- Carries the outer end of a small pump under a drone's spray tank. A pipe union holds the inner end.
- Datum: the pump's axis, which lies across the aircraft, at the middle of the hanger; y aft, z up.
- The pump's housing is round, 54.1 mm across here, and tapers by 0.6° a side toward its outer end.
- Two bosses on the tank's rear wall face aft at y = 44, at z = 84 and 110. They take 3.9 mm tapping screws.
- The pump's cable climbs past the hanger and is tied to it.
- The pump weighs 0.5 kg; landings reach 3 g, so 15 N.
- The pump must come off with a screwdriver.
- Splashes of crop chemicals.
- 80,000 a year.

The housing has no flat to screw to, so I grip it in a slit ring. The ring has a 3.5 mm wall and is 18 mm wide. One 2.9 mm tapping screw below the pump draws the 1.8 mm slit together.

From the ring an arm climbs aft to a flat foot on the two bosses. The 15 N acts 44 mm from their faces, and the screws are 26 mm apart, so they see about 25 N of pull. Stiffness matters more than strength. The arm is therefore a 3.2 mm web with a 16 mm wide flange, which runs on into the 4 mm foot.

PP-GF30 stands the chemicals, and the shape moulds in two halves that part at the middle plane. The bore opens slightly to both sides as draft. The screw holes lie across that pull, so they are drilled.

CAD program (FreeCAD, mm):

```python
"""Pump hanger. A slit ring round the pump, with a foot that is screwed to the tank's rear wall; sketch axes y, z."""

import math
import FreeCAD as App
import Part
from FreeCAD import Vector

CLEAR = {3: 3.4, 4: 4.5, 5: 5.5, 6: 6.4}
TANK_BACK = 41
PUMP_AT = (0, 8, 170)
PUMP_FLANGE = 72
PUMP_D = 54
HANGER_X = 116
HANGER_BOSSES = (84, 110)
BOSS_H = 13
TANK_DRAFT = 0.0172


def outline(corners, z, inset=0):
    """A closed wire at z through counter-clockwise (x, y) corners, its sides moved inwards by the inset."""
    points = [Vector(x, y, z) for x, y in corners]
    moved = []
    for before, p, after in zip(points[-1:] + points[:-1], points, points[1:] + points[:1]):
        a = (p - before).normalize()
        b = (after - p).normalize()
        normals = Vector(-a.y - b.y, a.x + b.x, 0)
        moved.append(p + normals * (inset / (1 + a.dot(b))))
    return Part.makePolygon(moved + moved[:1])


def rect(x0, x1, y0, y1):
    return [(x0, y0), (x1, y0), (x1, y1), (x0, y1)]


def prism(corners, z0, z1, draft=0):
    """The outline at z0, extruded to z1, narrowing by the draft."""
    inset = abs(z1 - z0) * math.tan(math.radians(draft))
    return Part.makeLoft([outline(corners, z0), outline(corners, z1, inset)], True, True)


def post(d, z0, z1, draft=0):
    """A round boss, d across at z0 and narrowing to z1."""
    height = abs(z1 - z0)
    r1 = d / 2 - height * math.tan(math.radians(draft))
    return Part.makeCone(d / 2, r1, height, Vector(0, 0, z0), Vector(0, 0, z1 - z0))


def hole(at, along, d, depth):
    """The tool for a drilled hole, starting 1 mm above its mouth."""
    return Part.makeCylinder(d / 2, depth + 1, at - along, along)


X = Vector(1, 0, 0)
HANGER_BORE = PUMP_D + 1 - 2 * (HANGER_X - PUMP_FLANGE - 2) * math.tan(math.radians(0.6))
HANGER_SCREW = Vector(4.5, -HANGER_BORE / 2 - 7.5, 0)
HANGER_FOOT = TANK_BACK - PUMP_AT[1] - TANK_DRAFT * HANGER_X + BOSS_H
HANGER_HOLES = [
    hole(HANGER_SCREW, -X, 2.3, 15),
    hole(HANGER_SCREW, -X, 3.2, 4),
    *(hole(Vector(HANGER_FOOT + 4, z, 0), -X, CLEAR[4], 5) for z in HANGER_BOSSES),
]
moulded = False

foot, top = HANGER_FOOT, HANGER_BOSSES[1] + 8
solids = []
for s in (1, -1):
    solids += [
        prism([(10, 24), (27, 6), (foot + 2, 45), (foot + 2, 78), (foot - 10, 68), (foot - 10, 52)], 0, s * 1.6, 2),
        prism([(26, 9), (29, 7), (foot + 4, 45), (foot + 4, top), (foot, top), (foot, 46)], 0, s * 8, 0.6),
        post(HANGER_BORE + 7, 0, s * 9, 1),
        prism(rect(-9, HANGER_SCREW.x, HANGER_SCREW.y - 4, HANGER_SCREW.y + 7), 0, s * 3, 0.5),
    ]
part = solids[0].multiFuse(solids[1:]).removeSplitter()

for s in (1, -1):
    part = part.cut(prism(rect(-0.9, 0.9, -45, -20), s * 10, 0, 0.6))
for s in (1, -1):
    part = part.cut(Part.makeCone(HANGER_BORE / 2, HANGER_BORE / 2 + 0.11, 10, Vector(0, 0, 0), Vector(0, 0, s)))
if not moulded:
    for tool in HANGER_HOLES:
        part = part.cut(tool)

result = part.removeSplitter()
Part.show(result)
```
